Design the lid for a mower's battery box. It keeps out rain and grass, and the owner takes it off to reach the terminals.

- Box: folded steel, 206 × 190 mm outside, with an open top.
- An M10 stud rises through the middle. A nut on it, level with the box's rim, supports the lid from below; a washer and nut hold it from above.
- Box and lid are both powder-coated, about 0.08 mm on each face.
- The box is welded, so allow for a millimetre of error in its size.
- The sides of the box below the top 30 mm must stay free for a cable conduit.
- Volume: 200 a year.

One central nut holds the lid, so its edges need a skirt to locate it and shed water. The skirt is folded down on all four sides, 25 mm deep overall, and covers the top 23.8 mm of the box.

It stands 1.5 mm off the box on each side. The coats use 0.16 mm of that, and the rest takes up the box's welding error.

The four flaps stop 2.9 mm short of the lid's outer faces at each corner, which leaves the bends room. The corners stay open, without welding; the slits don't reach past the box's walls, so rain that enters them runs down the outside.

The stud's hole is 11 mm. As the lower nut carries the lid, tightening doesn't dish the sheet, and 1.2 mm DC01 is enough. The lid is laser-cut, brushed, folded and powder-coated.

CAD program (FreeCAD, mm):

```python
"""Battery lid. The origin is the middle of its underside."""

import FreeCAD as App
import Part
from FreeCAD import Vector

SHEET = 1.2
EDGE_BREAK = 0.3  # blanks that are too large or too thin to tumble are brushed on both faces, before they are folded and coated
BATTERY_BOX_SIZE = (206, 190, 201)
LID_DROP = 25
LID_PLAY = 1.5


def block(across, along, top, radius):
    """A block from the lid's rim up to top, with its two upper edges along Y rounded."""
    bottom = SHEET - LID_DROP
    box = Part.makeBox(2 * across, 2 * along, top - bottom, Vector(-across, -along, bottom))
    upper = [e for e in box.Edges
             if e.CenterOfMass.z > top - 0.001 and abs(e.CenterOfMass.x) > across - 0.001]
    return box.makeFillet(radius, upper)


def folded(across, along, t):
    """A channel of sheet t thick, open below, bent along Y with an inside radius of t."""
    outside = block(across, along, SHEET, 2 * t)
    inside = block(across - t, along, SHEET - t, t)
    return outside.cut(inside)


def break_edges(piece, t, size):
    """Takes size off the cut edges, on both faces, of a piece of sheet t thick. With 0 it stays as the laser leaves it."""
    if not size:
        return piece
    cuts = [f for f in piece.Faces if any(abs(e.Length - t) < 0.001 for e in f.Edges)]
    rims = [e for f in cuts for e in f.Edges if abs(e.Length - t) > 0.001]
    return piece.makeChamfer(size, rims)


BOX_X = BATTERY_BOX_SIZE[0] / 2
BOX_Y = BATTERY_BOX_SIZE[1] / 2

x, y = BOX_X + LID_PLAY + SHEET, BOX_Y + LID_PLAY + SHEET
relief = 2 * SHEET + 0.5

lid = folded(x, y - relief, SHEET)
lid = lid.fuse(folded(y, x - relief, SHEET).rotated(Vector(0, 0, 0), Vector(0, 0, 1), 90))
lid = lid.removeSplitter()
lid = break_edges(lid, SHEET, EDGE_BREAK)
lid = lid.cut(Part.makeCylinder(11 / 2, SHEET))

result = lid
Part.show(result)
```
